- Connects the top of a power chip to a copper pad beside it. The same piece serves a thyristor and a diode.
- Datum: centre of the chip's top face.
- Chip 8.9 mm square; solderable area at least 7.9 mm square. The thyristor has a 1 mm gate at its centre inside a bare ring 2 mm across; a 0.5 mm wire rises from it.
- Pad: 0.85 mm lower, from y −9.2 to −5.7, x −6 to 4.
- The chip's sides, and the copper under the chip, 0.85 mm below the datum and reaching out to y −4.7, are at up to 1,200 V to this piece. Gel fills the gaps.
- A thin signal lead is soldered on top, near x −2.3, y −1.8.
- 80 A rms; heating and cooling at every load change.
- 200,000 a year.

Soft copper strip, 7 × 0.5 mm, gives 3.5 mm² between chip and pad, about 8 mm long. The width stays 0.45 mm inside the solderable area on each side.

The danger is the chip's edge, so the strip arches over it. The arch clears the edge by 2.3 mm above, and its outer leg stands 1.2 mm from the chip's side. The same arch can flex a little as chip and pad move apart with heat.

A 2.4 mm hole at the chip's centre leaves the gate and its bare ring free and lets the wire up with 0.95 mm all round. The diode doesn't need the hole, but it does no harm there and saves a second part.

A progressive die pierces, notches and bends it. The inside radius of 0.6 mm is more than the thickness, and the end corners are rounded by 0.5 mm.

CAD program (build123d, mm):

```python
"""Chip clip. The brief's datum, the centre of the chip's top face, is at x 0, y 2.2, z 5.08 here; z is up."""

from build123d import *

CASE_W = 21
PLATE_T = 3
STRAP_W = 10
FOOT_W, NECK_Z = 7, 12.5  # for necked strips only; this clip has no neck
NECK = [(STRAP_W / 2, NECK_Z + (STRAP_W - FOOT_W) / 2), (FOOT_W / 2, NECK_Z)]
CERAMIC_T = 0.63
FOIL_T = 0.3
CERAMIC_Z = PLATE_T + FOIL_T
TRACK_Z = CERAMIC_Z + CERAMIC_T
CIRCUIT_Z = TRACK_Z + FOIL_T
TOE_Y = -6.8  # where the soldered feet end
CHIP_T = 0.35
CHIP_Y = 2.2
SPACER_T = 0.5
CLIP_W, CLIP_T, CLIP_BEND_R, CLIP_CORNER_R, CLIP_HOLE_D = 7, 0.5, 0.6, 0.5, 2.4
ARCH_Y, ARCH_SPAN, ARCH_H = -1.4, 2.3, 2.3  # clears the chip's edge
CHIP_Z = CIRCUIT_Z + SPACER_T
CLIP_Z = CHIP_Z + CHIP_T
CLIP_LINE = [
    (TOE_Y, CIRCUIT_Z + CLIP_T / 2), (ARCH_Y - ARCH_SPAN, CIRCUIT_Z + CLIP_T / 2),
    (ARCH_Y - ARCH_SPAN, CLIP_Z + CLIP_T / 2 + ARCH_H), (ARCH_Y, CLIP_Z + CLIP_T / 2 + ARCH_H),
    (ARCH_Y, CLIP_Z + CLIP_T / 2), (CHIP_Y + CLIP_W / 2, CLIP_Z + CLIP_T / 2)]


def bent_strip(line, width, thickness, bend_r, corner_r, necked=False):
    """A strip bent along its middle line (y, z), with the corners of both ends rounded."""
    with BuildPart(mode=Mode.PRIVATE) as strip:
        with BuildLine(Plane.YZ) as path:
            FilletPolyline(*line, radius=bend_r + thickness / 2)
        with BuildSketch(Plane((0, *line[0]), x_dir=(1, 0, 0), z_dir=(0, 1, 0))):
            Rectangle(width, thickness)
        sweep(path=path.wire())
        if necked:
            with BuildSketch(Plane.XZ):
                Polygon((FOOT_W / 2, 0), (width / 2, 0), *NECK, align=None)
                mirror(about=Plane.YZ)
            extrude(amount=CASE_W, both=True, mode=Mode.SUBTRACT)
        ends = [strip.faces().sort_by_distance((0, *end))[0] for end in (line[0], line[-1])]
        fillet([edge for end in ends for edge in end.edges().sort_by(SortBy.LENGTH)[:2]], corner_r)
    return strip.part


with BuildPart() as clip:
    add(bent_strip(CLIP_LINE, CLIP_W, CLIP_T, CLIP_BEND_R, CLIP_CORNER_R))
    with Locations((0, CHIP_Y)):
        Hole(CLIP_HOLE_D / 2)

result = clip.part
```
